Water must not get under the power connector of a motor that is washed down and runs at about 105 °C. I need the seal between connector and housing.

From the connector's centre, x along the shaft and y across: its base is 22 x 33 mm with 2.2 mm corners, in plastic only 1.9 mm thick, so it bends if pressed hard. Four M2 screws at x ±7.8, y ±14, in blind holes in the housing, pull it down until round stops, 3.8 mm across and 0.8 mm high, touch the housing. Water can creep down past the screws as well.

The housing's flat is 22.8 x 33.8 mm, sunk 0.34 to 0.55 mm into its top. Its opening reaches from x -9.1 to 2.7 and from y -6.8 to 15.2, and must stay clear. Quantity: 100,000 a year.

The base is thin, so the gasket must seal with little force. I make it a narrow frame in soft silicone, which also stands 105 °C. A full sheet would push the base up between its screws.

It is 1 mm thick; the 0.8 mm stops squeeze it by 20%. The frame lies 1.3 mm under the base's edge, which brings its inner side to y 15.2, exactly where the housing's opening ends. Outside it measures 22.5 x 33.5 mm, so it locates in the housing's flat with 0.15 mm a side.

Round each stop the frame grows into an eye with a 4 mm hole and 1.3 mm of rubber toward the inside. Water that creeps down a screw is caught there.

Between eye and outer edge only 0.75 mm is left. Webs that narrow are hard to die-cut cleanly, so the gasket is pressed in a flat mould.

The part in FreeCAD (millimetres):

```python
"""Power gasket. A narrow frame with an eye round each stop, soft enough for the connector's thin base to press it all round."""

import FreeCAD as App
import Part
from FreeCAD import Vector

GASKET_T = 1
STOP_D = 3.8
GASKET_LAND = 1.3                                       # how much of its width lies under the base
BASE = (22, 33)
BASE_R = 2.2
BASE_SCREWS = (15.6, 28)


def centred_box(width, length):
    return Part.makeBox(width, length, GASKET_T, Vector(-width / 2, -length / 2, 0))


def upright_edges(shape):
    return [e for e in shape.Edges if e.BoundBox.ZLength > GASKET_T / 2]


eye = STOP_D / 2 + 0.1
stops = [Vector(x * BASE_SCREWS[0] / 2, y * BASE_SCREWS[1] / 2, 0) for x in (-1, 1) for y in (-1, 1)]

# each land's seam is turned outwards, clear of the opening
lands = [
    Part.makeCylinder(eye + GASKET_LAND, GASKET_T, p).rotated(p, Vector(0, 0, 1), 180 if p.x < 0 else 0)
    for p in stops
]
opening = centred_box(*[side - 2 * GASKET_LAND for side in BASE]).cut(lands)
opening = opening.Solids[0]
opening = opening.makeFillet(0.5, upright_edges(opening))

gasket = centred_box(BASE[0] + 0.5, BASE[1] + 0.5)
gasket = gasket.makeFillet(BASE_R + 0.25, upright_edges(gasket))
gasket = gasket.cut(opening)
gasket = gasket.cut([Part.makeCylinder(eye, GASKET_T, p) for p in stops])

result = gasket.removeSplitter()
Part.show(result)
```
